- Back half of a three-stage gear unit's housing; it holds four shafts, the oil and the unit's torque reaction.
- Datum: the output shaft's axis and the joint face to the cover. The other axes lie in a row at 131.9, 233.1 and 316.7 mm.
- Bearings, in that order: 125 × 22, 80 × 21, 52 × 15 and 47 × 14 mm. All inner faces lie 52 mm behind the joint.
- Gears reach 109, 85 and 70 mm from the first three axes, and to 48 mm behind the joint.
- The hollow output shaft passes through a seal 80 × 100 × 10 mm.
- A reaction bush, 50 mm across and 50 mm long, ends at the joint plane 440 mm along the row. It carries 4.7 kN at 2.07 kN m.
- 155 mm is free above and below the row, but only 65 mm above it from 405 to 475 mm along, under the bracket that takes the reaction.
- Oil bath; vent, filling and draining needed. 100 a year.

Four bores must stay in line and at fixed centres while the outside follows the gears, so this is an iron sand casting, faced and bored on the mill.

The oil room tapers from a 114 mm radius round the output gear to 62 mm at the last shaft. That clears the largest gear by 5 mm without a bulky box. Walls are 8 mm and the floor 10 mm. Bosses thicken the floor at each shaft to 36 mm, enough for the bearings and their shoulders. Seats are H7 and placed within 0.05 mm, because they set the tooth contact.

A 20 mm thick rim with nine M8 ears and two dowel holes joins the cover. The rim runs on into a lug, 50 mm thick at the bush, so the reaction goes straight into the rim.

Three M16 plug holes on cast pads serve as vent, filler and drain positions. All outer walls have 2° of draft.

The seal goes in from outside and the bush from the joint face. A sharp edge there would shave the seal's rubber and let the bush start askew, so both mouths have a lead-in. That of the 100 mm seal bore is 1 mm deep at 20°, and leaves 12 mm of straight bore for the 10 mm seal. The bush's bore has a 1 mm chamfer at the joint face, and still holds the bush over 49 of its 50 mm.

The model, in build123d:

```python
"""Reducer case."""

import math
from build123d import *

DRAFT = 2  # degrees, on all sand castings
CAST_BREAK = 0.5
BIG_SEAL = (80, 100, 10)
M8_CLEAR = 9
HELIX = 12
OUTPUT_GEAR, THIRD_PINION = (3, 69, 1, 107, 50), (3, 17, -1, 107, 56)
THIRD_GEAR, SECOND_PINION = (2, 81, -1, 58, 32), (2, 18, 1, 58, 36)
SECOND_GEAR, INPUT_PINION = (1.5, 89, 1, 95, 22), (1.5, 20, -1, 95, 26)
STAGES = ((OUTPUT_GEAR, THIRD_PINION), (THIRD_GEAR, SECOND_PINION), (SECOND_GEAR, INPUT_PINION))


def pitch_d(gear):
    return gear[0] * gear[1] / math.cos(math.radians(HELIX))


CENTRES = [(pitch_d(wheel) + pitch_d(pinion)) / 2 for wheel, pinion in STAGES]
SHAFT_XS = [-sum(CENTRES[:k]) for k in range(4)]  # output, third, second, input
HALF_H, FLOOR_AT, FLOOR_T, BOSS_TOP, CASE_WALL = 88, 18, 10, 36, 8  # each half, from its outer face
ROOM_RS, BOSS_RS, OUTER_BOSS_R, INPUT_BOSS_R, SPINE_W = (114, 62), (78, 52, 38, 36), 74, 62, 50
RIM_T, RIM_OUT, EAR_OUT, EAR_R, CASE_ROOT_R = 20, 3, 10, 12, 2.5
SIDE_ANGLE = 90 + math.degrees(math.asin((ROOM_RS[0] - ROOM_RS[1]) / -SHAFT_XS[3]))
CASE_SCREWS = [(0, 0)] + [(t, s * a) for t, a in ((0, 55), (0.35, SIDE_ANGLE), (0.68, SIDE_ANGLE), (1, 130)) for s in (1, -1)]  # share of the way to the input, angle
CASE_DOWELS = [(0, 28), (0.52, SIDE_ANGLE)]
DOWEL_D = 8
DOWEL_PLAY = 0.05
PLUGS, PLUG_D, PLUG_PAD_R, PLUG_AT = [(-58, 84), (-184, 54), (-58, -84)], 16, 15, 14  # vent, filler and drain, in both halves
LEVEL_PLUG = (95, 0)  # in the cover: 3 l of ISO VG 220 stand 7 under the shafts, over the lowest ball of every bearing and the input seal's lip
OUTPUT_BEARING, THIRD_BEARING, SECOND_BEARING = (80, 125, 22), (35, 80, 21), (25, 52, 15)  # 6016, 6307, 6205
TAIL_BEARING, INPUT_BEARING, END_PLAY = (20, 47, 14), (45, 75, 16), 0.5  # 6204, 6009; five lengths within 0.05 each leave 0.25 of the end play
BUSH = (20, 50, 50, 56, 32)  # rubber bush: bore, outside, outer and inner length, inner sleeve; 1.5 MPa at rated torque, 2.9 at peak
LUG_X, LUG_W, LUG_R, LUG_BOSS_R = -440, 68, 44, 39
LEAD_IN, SEAL_LEAD_ANGLE = 1, 20  # depth where the seal and the bush are pressed in; degrees, for the seal's rubber
UP = (Align.CENTER, Align.CENTER, Align.MIN)
DOWN = (Align.CENTER, Align.CENTER, Align.MAX)


def polar(r, degrees):
    return r * math.cos(math.radians(degrees)), r * math.sin(math.radians(degrees))


def corners_of(sketch):
    """The vertices at which a sketch's outline turns sharply."""
    edges = sketch.faces()[0].outer_wire().order_edges()
    turns = [a @ 1 for a, b in zip(edges, edges[1:] + edges[:1]) if (a % 1).get_angle(b % 0) > 5]
    return [v for v in sketch.vertices() if any((Vector(v) - p).length < 0.01 for p in turns)]


def half_section(points):
    """The sketch that a round piece is revolved from: corners as (radius, z)."""
    with BuildSketch(Plane.XZ) as section:
        Polygon(*points, align=None)
    return section.sketch


def outlines(part):
    """The outer wires of the lowest and the highest face."""
    faces = part.faces().sort_by(Axis.Z)
    return ShapeList([faces[0].outer_wire(), faces[-1].outer_wire()])


def stepped_bore(bores, mouth, lead=1):
    """Corners (radius, z) of a bore that narrows from its mouth, with a lead-in on each step that takes a part."""
    points, way = [], math.copysign(1, bores[0][1] - mouth)
    for d, end in bores:
        c = lead if abs(end - mouth) > 4 * lead else 0
        points += [(d / 2 + c, mouth), (d / 2, mouth + way * c)][c == 0:] + [(d / 2, end)]
        mouth = end
    return points


def ears(places, cover=False):
    """Points on the rim; the cover is turned over about x."""
    points = []
    for share, angle in places:
        x, y = polar(ROOM_RS[0] + share * (ROOM_RS[1] - ROOM_RS[0]) + CASE_WALL + EAR_OUT, -angle if cover else angle)
        points.append((x + share * SHAFT_XS[3], y))
    return points


def plugs_of(cover):
    return [(x, -y) for x, y in (*PLUGS, LEVEL_PLUG)] if cover else PLUGS


def case_outline(out):
    """The oil room's outline at the joint face, grown by out."""
    (big, small), x = [r + out for r in ROOM_RS], SHAFT_XS[3]
    a, b = polar(big, SIDE_ANGLE), Vector(x, 0) + polar(small, SIDE_ANGLE)
    with BuildSketch() as outline:
        with BuildLine():
            ThreePointArc((a[0], -a[1]), (big, 0), a)
            Line(a, b)
            ThreePointArc(b, (x - small, 0), (b.X, -b.Y))
            Line((b.X, -b.Y), (a[0], -a[1]))
        make_face()
    return outline.sketch


def boss_outline(radii):
    with BuildSketch() as outline:
        for x, r in zip(SHAFT_XS, radii):
            with Locations((x, 0)):
                Circle(r)
        Rectangle(-SHAFT_XS[3], SPINE_W, align=(Align.MAX, Align.CENTER))
        fillet(corners_of(outline), 3)
    return outline.sketch


def hanging(sketch, top, bottom):
    """A sketch drawn down from z = top, with draft."""
    with BuildPart() as body:
        extrude(sketch, amount=top - bottom, taper=DRAFT)
        mirror(about=Plane.XY.offset(top / 2), mode=Mode.REPLACE)
    return body.part


def roots(part, z):
    """The edges at which something rises from the flat face at height z."""
    return [edge for face in part.faces().filter_by(Plane.XY).filter_by_position(Axis.Z, z - 0.1, z + 0.1) for wire in face.inner_wires() for edge in wire.edges()]


def case_body(cover, stock=0):
    """The outside of one half of the reducer's housing; its outer face is z = 0, its joint face z = HALF_H."""
    top, rim, slope = HALF_H + stock, HALF_H - RIM_T, math.tan(math.radians(DRAFT))
    with BuildSketch() as flange:
        add(case_outline(CASE_WALL + RIM_OUT + slope * stock))
        with Locations(*ears(CASE_SCREWS + CASE_DOWELS, cover)):
            Circle(EAR_R + slope * stock)
        if not cover:
            with Locations(((LUG_X + SHAFT_XS[3]) / 2, 0)):
                SlotCenterToCenter(SHAFT_XS[3] - LUG_X, LUG_W + 2 * slope * stock)
            with Locations((LUG_X, 0)):
                Circle(LUG_R + slope * stock)
        fillet(corners_of(flange), 5)
    radii = (OUTER_BOSS_R, *BOSS_RS[1:3], INPUT_BOSS_R if cover else BOSS_RS[3])
    with BuildPart() as half:
        add(hanging(case_outline(CASE_WALL + slope * stock), top, FLOOR_AT))
        fillet(half.edges().group_by(Axis.Z)[0], 5)
        add(hanging(flange.sketch, top, rim))
        add(hanging(boss_outline(radii), FLOOR_AT + 1, -stock))
        with Locations(*[(x, y, PLUG_AT - stock) for x, y in plugs_of(cover)]):
            Cone(PLUG_PAD_R - slope * stock, PLUG_PAD_R + slope * (FLOOR_AT + 6 - PLUG_AT), FLOOR_AT + 6 - PLUG_AT + stock, align=UP)
        if not cover:
            with Locations((LUG_X, 0, HALF_H - BUSH[2])):
                Cone(LUG_BOSS_R - slope * (BUSH[2] - RIM_T + 1), LUG_BOSS_R, BUSH[2] - RIM_T + 1, align=UP)
        for z in (rim, FLOOR_AT):
            fillet(roots(half, z), CASE_ROOT_R)
    return half.part


def oil_room(cover, stock=0):
    top, floor = HALF_H + stock, FLOOR_AT + FLOOR_T
    with BuildPart() as room:
        add(hanging(case_outline(stock * math.tan(math.radians(DRAFT))), top, floor))
        fillet(room.edges().group_by(Axis.Z)[0], 5)
        extrude(Pos(0, 0, floor - 1) * boss_outline(BOSS_RS[:3] + (48 if cover else BOSS_RS[3],)), amount=BOSS_TOP - floor + 1, taper=DRAFT, mode=Mode.SUBTRACT)
        fillet(roots(room, floor), CASE_ROOT_R)
    return room.part


def case_bores(cover):
    """For each shaft, its bores from inside: (diameter, down to z). A relief keeps the shoulder off the inner ring."""
    bores = []
    for bearing in (OUTPUT_BEARING, THIRD_BEARING, SECOND_BEARING, TAIL_BEARING):
        floor = BOSS_TOP - bearing[2] - END_PLAY * cover
        bores.append([(bearing[1], floor), (bearing[1] - 8, floor - 2)])
    bores[0][1] = (BIG_SEAL[1], 0)
    if cover:
        bores[3] = [(INPUT_BEARING[1], 0)]
    return bores


def case_half(cover):
    with BuildPart() as half:
        add(case_body(cover))
        chamfer(outlines(half).edges(), CAST_BREAK)
        add(oil_room(cover), mode=Mode.SUBTRACT)
        for x, bores in zip(SHAFT_XS, case_bores(cover)):
            points = [(bores[0][0] / 2 + 1, BOSS_TOP + 1), *stepped_bore(bores, BOSS_TOP)]
            revolve(Pos(x, 0, 0) * half_section([(0, BOSS_TOP + 1), *points, (0, bores[-1][1])]), Axis((x, 0, 0), (0, 0, 1)), mode=Mode.SUBTRACT)
        with Locations(*[(x, y, HALF_H) for x, y in ears(CASE_SCREWS, cover)]):
            Cylinder((M8_CLEAR if cover else 8) / 2, RIM_T, align=DOWN, mode=Mode.SUBTRACT)
        with Locations(*[(x, y, HALF_H) for x, y in ears(CASE_DOWELS, cover)]):
            Cylinder((DOWEL_D + DOWEL_PLAY * cover) / 2, RIM_T, align=DOWN, mode=Mode.SUBTRACT)
        with Locations(*plugs_of(cover)):
            Cylinder(PLUG_D / 2, FLOOR_AT + FLOOR_T, align=UP, mode=Mode.SUBTRACT)  # M16 x 1.5
    return half.part


with BuildPart() as case:
    add(case_half(False))
    with Locations((LUG_X, 0)):
        Hole(BUSH[1] / 2)
    with Locations((LUG_X, 0, HALF_H)):  # the bush goes in from the joint face
        Cone(BUSH[1] / 2, BUSH[1] / 2 + LEAD_IN, LEAD_IN, align=DOWN, mode=Mode.SUBTRACT)
    # the seal goes in from outside
    Cone(BIG_SEAL[1] / 2 + LEAD_IN * math.tan(math.radians(SEAL_LEAD_ANGLE)), BIG_SEAL[1] / 2, LEAD_IN, align=UP, mode=Mode.SUBTRACT)

result = case.part
```
